This plate floats on four soft rubber balls, and a drone's whole camera gimbal, about 0.3 kg, hangs from it. It also carries the gimbal's driver board. Positions are x, y from its centre, for all four signs.

- Balls at (28, 26): necks of 7 mm, grooves for a plate 1.5 mm thick, flanges 11 mm across.
- The post that carries the gimbal meets the underside at the centre, over 13 x 18 mm, with M2.5 threads at (0, 5).
- The driver board, 34 x 34 mm, stands above on M2 screws at (14, 14); there are bare solder joints beneath it.
- Struts of the fixed frame pass at this level, within x from 14.5 to 19 and y from 21 to 27. The plate must not rest on them.
- One per aircraft, so 2,000 a year.

The struts of the frame stand between the middle of the plate and the balls, so they settle its outline. A plain rectangle out to the balls would run into them. I keep a body of 36 x 36 mm under the driver board, and send out four slanting limbs that reach the balls by passing just outside the struts. The gap there is about 1 mm. It is enough at rest, but a hard jolt may close it for a moment.

Each limb is 7 mm wide and ends in a 13 mm eye with a 7 mm hole. With 0.75 N on a ball, some 13 mm from the body, it bends at about 4 MPa.

Phenolic laminate, 1.5 mm thick as the balls require, carries that easily and insulates the solder joints above it. Routing needs no tool. Two 2.7 mm holes take the post's screws, and four of 2.2 mm the board's.

The part in FreeCAD (millimetres):

```python
"""Upper damper plate."""

from math import atan2, degrees, hypot, sqrt

import FreeCAD as App
import Part
from FreeCAD import Vector

CLEAR = {1.6: 1.7, 2: 2.2, 2.5: 2.7, 3: 3.2}  # clearance holes, ISO 273 fine
PLATE_T = 1.5
WINDOW_R = 3
VENT_R = 1.6
DAMPER_X = 28
DAMPER_SPAN = 52
DAMPER_NECK_D = 7
DAMPER_EAR_R = 6.5
UPPER_DAMPER_BODY, DAMPER_LIMB_W = (36, 36), 7
POST_SCREW_Y = 5
DRIVER_HOLES = 28


def four(x, y):
    """Four places, symmetric about both axes."""
    return [(x, y), (-x, y), (-x, -y), (x, -y)]


DAMPERS = four(DAMPER_X, DAMPER_SPAN / 2)
DRIVER_SCREWS = four(DRIVER_HOLES / 2, DRIVER_HOLES / 2)


def drill(shape, places, radius):
    """Round holes through the plate."""
    return shape.cut([Part.makeCylinder(radius, PLATE_T + 2, Vector(x, y, -1)) for x, y in places])


def damper_limb(length):
    """A limb along x with its ear about the origin."""
    half = DAMPER_LIMB_W / 2
    neck = -sqrt(DAMPER_EAR_R**2 - half**2)
    sides = Part.makePolygon([
        Vector(neck, half, 0),
        Vector(-length, half, 0),
        Vector(-length, -half, 0),
        Vector(neck, -half, 0),
    ])
    ear = Part.Arc(Vector(neck, -half, 0), Vector(DAMPER_EAR_R, 0, 0), Vector(neck, half, 0)).toShape()
    return Part.Face(Part.Wire(sides.Edges + [ear])).extrude(Vector(0, 0, PLATE_T))


def damper_plate(body, limb_from):
    """A body with four limbs, each ending in an eye for a rubber ball."""
    plate = Part.makeBox(body[0], body[1], PLATE_T, Vector(-body[0] / 2, -body[1] / 2, 0))
    plate = plate.makeFillet(WINDOW_R, [e for e in plate.Edges if e.BoundBox.ZLength > PLATE_T / 2])
    limbs = []
    for (x, y), (x0, y0) in zip(DAMPERS, four(*limb_from)):
        limb = damper_limb(hypot(x - x0, y - y0))
        turn = App.Rotation(Vector(0, 0, 1), degrees(atan2(y - y0, x - x0)))
        limb.Placement = App.Placement(Vector(x, y, 0), turn)
        limbs.append(limb)
    plate = plate.multiFuse(limbs).removeSplitter()
    plate = plate.makeFillet(VENT_R, [e for e in plate.Edges if hollow_corner(e, body)])
    return drill(plate, DAMPERS, DAMPER_NECK_D / 2)


def hollow_corner(edge, body):
    """Whether an upright edge is at an inside corner, which a router leaves round.
    It passes over two blunt ones, at (18, 5.6) and (-18, -5.6): they are drawn sharp, and the cutter rounds them all the same."""
    if edge.BoundBox.ZLength < PLATE_T / 2:
        return False
    x, y = edge.CenterOfMass.x, edge.CenterOfMass.y
    on_limb = body[0] / 2 - WINDOW_R / 2 < abs(x) < DAMPER_X and abs(y) < DAMPER_SPAN / 2 - 1
    left_sharp = abs(y) < body[1] / 4 and x * y > 0
    return on_limb and not left_sharp


plate = damper_plate(UPPER_DAMPER_BODY, (DAMPER_X / 2, 6))
plate = drill(plate, [(0, POST_SCREW_Y), (0, -POST_SCREW_Y)], CLEAR[2.5] / 2)
plate = drill(plate, DRIVER_SCREWS, CLEAR[2] / 2)

result = plate
Part.show(result)
```
